Each strut of a bone fixation frame ends in a universal joint, and this piece is the joint's centre. It holds two hardened pins whose axes cross at right angles at its middle: one of 4 mm, and one of 2 mm that passes through a 2.3 mm hole in the first. Neither pin may move in the piece. The pins' ends turn in two forks, each with 7.2 mm between its ears and a throat 7.5 mm deep from the crossing point. The joint carries 650 N in push or pull and is steam sterilised, then worn against sweat for months. We need 6,000 a year.

The pins do the turning, so the block only has to grip them and fill both forks. Sweat and steam point to stainless 316, which needs no hardening here. I turn it to 8.6 mm diameter and 7.1 mm length, then mill two flats 7.1 mm apart. That leaves 0.05 mm on each side in either fork.

The bores are reamed to 3.98 and 1.98 mm, so both pins are pressed in. The small pin is the critical one, as it bears only on the walls beside the large bore. After the countersink these add up to 2.8 mm, so the pressure is 650 / (2 × 2.8) = 116 MPa, which cold-drawn 316 bears. The countersink is on the side where the pin enters. The large bore is chamfered at both ends, so its pin can start from either.

The part in FreeCAD (millimetres):

```python
"""Cross block."""

import FreeCAD as App
import Part
from FreeCAD import Vector

BLOCK_D, BLOCK_W = 8.6, 7.1
MAIN_PIN_D = 4
CROSS_PIN_D = 2
LEAD_IN = 0.3
TIGHT = 0.02
CHAMFER = 0.3


def half_section(inner_r, outer_r, half_width, c):
    """The outline in the XZ plane, with its corners chamfered."""
    points = [
        Vector(inner_r, 0, half_width - c),
        Vector(inner_r + c, 0, half_width),
        Vector(outer_r - c, 0, half_width),
        Vector(outer_r, 0, half_width - c),
        Vector(outer_r, 0, -half_width + c),
        Vector(outer_r - c, 0, -half_width),
        Vector(inner_r + c, 0, -half_width),
        Vector(inner_r, 0, -half_width + c),
    ]
    return Part.Face(Part.makePolygon(points + points[:1]))


section = half_section((MAIN_PIN_D - TIGHT) / 2, BLOCK_D / 2, BLOCK_W / 2, CHAMFER)
block = section.revolve(Vector(0, 0, 0), Vector(0, 0, 1), 360)
block = block.common(Part.makeBox(BLOCK_W, 2 * BLOCK_D, 2 * BLOCK_D, Vector(-BLOCK_W / 2, -BLOCK_D, -BLOCK_D)))

# Where the cross hole enters the block
mouth = Vector(BLOCK_W / 2, 0, 0)
inward = Vector(-1, 0, 0)
hole_r = (CROSS_PIN_D - TIGHT) / 2
sink_r = CROSS_PIN_D / 2 + LEAD_IN
hole = Part.makeCylinder(hole_r, 2 * BLOCK_W, mouth, inward)
sink = Part.makeCone(sink_r, hole_r, sink_r - hole_r, mouth, inward)  # 90 degrees

result = block.cut(hole.fuse(sink))
Part.show(result)
```
